Side wall of a flail head. It holds one end of the rotor and the motor that drives it by belt; the belt case is built on its outer face. 8 a year.

Datum: rotor axis; "behind" is toward the machine.

- Bearing cartridge: 170 mm seat, four M16 on a 210 circle.
- The rotor is one piece, longer than the space between the walls. Its shaft is 80 mm where it passes this wall. It must go in and out from above.
- Motor: 1,214 behind, 35 above; pilot 152.4, four M20 at ±80.8. It shifts 24 forward and 5 back for the belt.
- Belt case: radius 150 round the rotor; radius 220 about a point 1,285 behind, 105 below; upper rear corner 1,530 behind, 135 above; peak of its roof 950 behind, 190 above. Water must drain from it.
- Spine tube, 219 diameter, butts on the inner face 1,355 behind, 170 below.
- A shield rises forward at 40° from 950 behind, 211 above; it is welded on.
- 45 kN at the bearing.

Bearing, motor and belt case must keep their places to each other, so one plate carries all three: S355, 20 mm, cut by laser. The cartridge's seat is bored in line with the opposite one after welding, because welding would pull a finished bore out of line.

The rotor can't be threaded in endways. A slot 90 mm wide runs from the seat out through the edge, 60° above level toward the front, and passes the 80 mm shaft with 5 mm each side. The four M16 threads lie clear of it.

The motor's pilot hole and its four 22 mm bolt holes are slots with 29 mm of travel, which tension and release the belt.

The lower edge follows the belt case. On top, the plate rises to meet the shield along 305 mm. A 20 mm hole at the case's lowest point drains it.

At the motor's hole, 45 kN × 1.21 m gives about 130 MPa. The slotted nose is weaker: an estimated 230 MPa with the case welded on, to be tested.

The model, in CadQuery:

```python
"""Head cheek. X points forward and Y up, from the machine's origin; the rotor axis is at (5450, 755)."""

from math import asin, atan2, cos, degrees, dist, pi, radians, sin, sqrt
import cadquery as cq


def polar(p, length, angle):
    return p[0] + length * cos(radians(angle)), p[1] + length * sin(radians(angle))


def heading(p, q):
    return degrees(atan2(q[1] - p[1], q[0] - p[0]))


def circle_of(count, d, start=0):
    return [polar((0, 0), d / 2, start + 360 * k / count) for k in range(count)]


def grid(xs, ys):
    return [(x, y) for x in xs for y in ys]


def both(value):
    return -value, value


def tangent(a, b):
    """The straight from corner a to corner b. A corner is (x, y), or (x, y, r) for an arc about that centre; r < 0 turns right."""
    ra, rb = (*a, 0)[2], (*b, 0)[2]
    side = heading(a, b) - degrees(asin((rb - ra) / dist(a[:2], b[:2]))) - 90
    return polar(a, ra, side), polar(b, rb, side)


CHASSIS = 20
EDGE_BREAK = 0.4  # cut edges that a hand meets are dressed so far with a grinder before painting, also in openings longer than 100
CLEARANCE = {4: 4.5, 8: 9, 10: 11, 12: 13.5, 16: 17.5, 20: 22}  # holes for bolts
ROTOR, NOSE_R, HEEL, HEEL_R, HEAD_CORNER, CREST = (5450, 755), 150, (4165, 650), 220, (3920, 890), (4500, 945)
DRAIN = (HEEL[0], 452)
SHIELD_AT = (4535, 995)
SHIELD_WAY = 40
SHIELD_U = (-45, 1250)


def on_shield(u):
    """u runs up the shield's underside."""
    return polar(SHIELD_AT, u, SHIELD_WAY)


CARTRIDGE_D = 170
CARTRIDGE_BOLTS = circle_of(4, 210, 45)
ROTOR_SLOT = 90
SLOT_WAY = 60
SAE_D = (152.4, grid(both(80.8), both(80.8)))
BELT_PITCH = 14
BELT_LENGTH = 3136
PITCH_LINE = 1.4
ROTOR_TEETH = 56
MOTOR_TEETH = 45
ROTOR_PULLEY_R, MOTOR_PULLEY_R = [teeth * BELT_PITCH / 2 / pi - PITCH_LINE for teeth in (ROTOR_TEETH, MOTOR_TEETH)]
BELT_RUN = (BELT_LENGTH - BELT_PITCH * (ROTOR_TEETH + MOTOR_TEETH) / 2) / 2
BELT_CENTRES = BELT_RUN - (ROTOR_PULLEY_R - MOTOR_PULLEY_R) ** 2 / 2 / BELT_RUN
MOTOR_RISE = 35
ROTOR_MOTOR = (ROTOR[0] - sqrt(BELT_CENTRES ** 2 - MOTOR_RISE ** 2), ROTOR[1] + MOTOR_RISE)
MOTOR_SLIDE = (-5, 24)
MOTOR_PILOT, ROTOR_MOTOR_BOLTS = SAE_D
CASE_ROOF = tangent((*ROTOR, NOSE_R), CREST)


def outline(*corners):
    """A closed wire of straights and tangent arcs, anticlockwise round the corners."""
    ahead = corners[1:] + corners[:1]
    runs = [tangent(a, b) for a, b in zip(corners, ahead)]
    wire = cq.Workplane("XY").moveTo(*runs[0][0])
    for corner, (_, end), (onward, _) in zip(ahead, runs, runs[1:] + runs[:1]):
        wire = wire.lineTo(*end)
        if len(corner) > 2:
            wire = wire.tangentArcPoint(onward, relative=False)
    return wire.close()


slide = MOTOR_SLIDE[1] - MOTOR_SLIDE[0]
motor = polar(ROTOR_MOTOR, sum(MOTOR_SLIDE) / 2, 0)  # the motor slides back to tension the belt
rotor_plane = cq.Plane(origin=(*ROTOR, 0), xDir=(*polar((0, 0), 1, SLOT_WAY), 0), normal=(0, 0, 1))

# plate with its long openings
part = (
    outline(
        HEAD_CORNER,
        (*HEEL, HEEL_R),
        (*ROTOR, NOSE_R),
        polar(CREST, -420, heading(*CASE_ROOF)),
        on_shield(260),
        on_shield(SHIELD_U[0]),
        polar(CREST, 40, heading(CREST, HEAD_CORNER)),
    )
    .extrude(CHASSIS)
    .pushPoints([ROTOR])
    .circle(CARTRIDGE_D / 2)
    .cutBlind(CHASSIS)
    .pushPoints([motor])
    .slot2D(slide + MOTOR_PILOT + 0.5, MOTOR_PILOT + 0.5)
    .cutBlind(CHASSIS)
    .copyWorkplane(cq.Workplane(rotor_plane))
    .pushPoints([(NOSE_R, 0)])
    .rect(2 * NOSE_R, ROTOR_SLOT)
    .cutBlind(CHASSIS)
)
part = part.faces("|Z").edges().chamfer(EDGE_BREAK)

# small holes, left sharp
part = (
    part.copyWorkplane(cq.Workplane(rotor_plane))
    .pushPoints(CARTRIDGE_BOLTS)
    .circle(16 / 2)
    .cutBlind(CHASSIS)
    .copyWorkplane(cq.Workplane("XY"))
    .pushPoints([DRAIN])
    .circle(20 / 2)
    .cutBlind(CHASSIS)
    .pushPoints([(motor[0] + x, motor[1] + y) for x, y in ROTOR_MOTOR_BOLTS])
    .slot2D(slide + CLEARANCE[20], CLEARANCE[20])
    .cutBlind(CHASSIS)
)

result = part
```
